The elbow of a demolition arm is a fork of two steel plates with a pin through them. This part reinforces one plate where the pin passes.

- Fork plate: 30 mm thick, weldable, rounded to a 135 mm radius about the pin. Its outer face lies 200 mm from the arm's middle.
- Pin: 80 mm, made to span 450 mm between the outer faces of the finished fork.
- Pin head: 132 mm across, on one side only, with two screw holes 110 mm apart for M10. It must neither turn nor come out.
- Load on each side of the fork: up to about 250 kN, in any direction across the pin.
- Both holes of the fork must line up.

The yearly need is four, two for each vehicle.

A pin in the bare 30 mm plate would press on it with 250,000 / (80 x 30) = 104 N/mm². Adding 25 mm brings that to 57, and also brings the fork out to the 450 mm that the pin spans.

A plain disc does this. It is laser-cut from 25 mm S355 and welded to the outside of the fork plate. At 220 mm diameter it leaves 25 mm of the rounded plate showing all round, which is room for a continuous fillet weld.

The 80 mm hole is bored through ring and plate together once the fork is welded, so that both sides line up. Two M10 threads, 110 mm apart, take the screws of the pin's head. Only one side needs them, but with threads in both rings there is a single part, and the pin can go in from either side.

CAD program (build123d, mm):

```python
"""Fork ring."""

from build123d import *

def grid(us, vs):
    return [(u, v) for u in us for v in vs]


def shifted(points, by):
    return [(u + by[0], v + by[1], *rest) for u, v, *rest in points]


def holes(diameter, points=((0, 0),)):
    with Locations(*[p[:2] for p in points]):
        Circle(diameter / 2, mode=Mode.SUBTRACT)


BIG_PIN = 80
FORK_RING = 25


def pin_seat(diameter, points):
    """A line-bored hole, with the threads for the pin's head."""
    holes(diameter, points)
    holes(10, [hole for point in points for hole in shifted(head_screws(diameter), point)])


def head_screws(diameter):
    return grid((0,), (-diameter / 2 - 15, diameter / 2 + 15))


with BuildPart() as p:
    with BuildSketch():
        Circle(110)
        pin_seat(BIG_PIN, [(0, 0)])
    extrude(amount=FORK_RING)

result = p.part
```
